Sliders on a belt axis run on grooved rollers between two rods, and half the rollers must be adjustable sideways by at least 0.6 mm either way to take up play. This part holds such a roller on the slider plate. The plate is 13 mm thick. From the roller's side it has a reamed 12 mm hole, 8.3 mm deep, which opens into a 15.5 mm recess, 4.7 mm deep, at the far face. A belt channel in that face, 20 mm wide and 1.85 mm deep, runs across most of the recess. Another part lies flat on that face. The roller comes with an M5 screw that enters the hole by 8.8 mm, and a 15 mm washer against the plate. The radial load is up to about 120 N. Setting is done by hand from the recess side, and the screw then locks it. 240 a year, in damp air.

Turning a bush whose thread is off centre moves the roller without slots or shims. A throw of 0.75 mm covers the 0.6 mm asked for, and still leaves 2.7 mm of wall between the M5 thread and the 12 mm shank.

The shank is 8 mm long in a hole 8.3 mm deep. That 0.3 mm matters: the screw pulls the 15 mm rim and the roller's washer together on the plate, and friction locks the setting. With a longer shank the washer would seat on the bush, and the bush could still turn. The rim is 2.5 mm thick and stays 2.2 mm below the plate's far face, but only 0.35 mm below the floor of the belt channel; that smaller gap limits its thickness. Two 2 mm holes in it take a pin spanner.

It is turned from 303 bar, which cuts freely and needs no plating that would change the fit. The thread is then drilled and tapped in a jig that sets the bush off centre.

CAD program (CadQuery, mm):

```python
"""Eccentric bush."""

import cadquery as cq

BOTH = (-1, 1)
BUSH_D, BUSH_L, BUSH_RIM, BUSH_RIM_T, THROW = 12, 8, 15, 2.5, 0.75

# (diameter, z) from the bottom up
ECCENTRIC_BUSH = [(BUSH_D - 1, 0), (BUSH_D - 0.04, 0.5), (BUSH_D - 0.04, BUSH_L), (BUSH_RIM, BUSH_L), (BUSH_RIM, BUSH_L + BUSH_RIM_T)]

result = (
    cq.Workplane("XZ")
    .polyline([(0, 0), *[(d / 2, z) for d, z in ECCENTRIC_BUSH], (0, BUSH_L + BUSH_RIM_T)])
    .close()
    .revolve(360, (0, 0), (0, 1))
    # M5 thread, right through
    .faces(">Z")
    .workplane(origin=(0, 0, 0))
    .pushPoints([(THROW, 0)])
    .hole(5)
    # for a pin spanner
    .faces(">Z")
    .workplane(origin=(0, 0, 0))
    .pushPoints([(0, s * 5) for s in BOTH])
    .hole(2, 1.2)
)
```
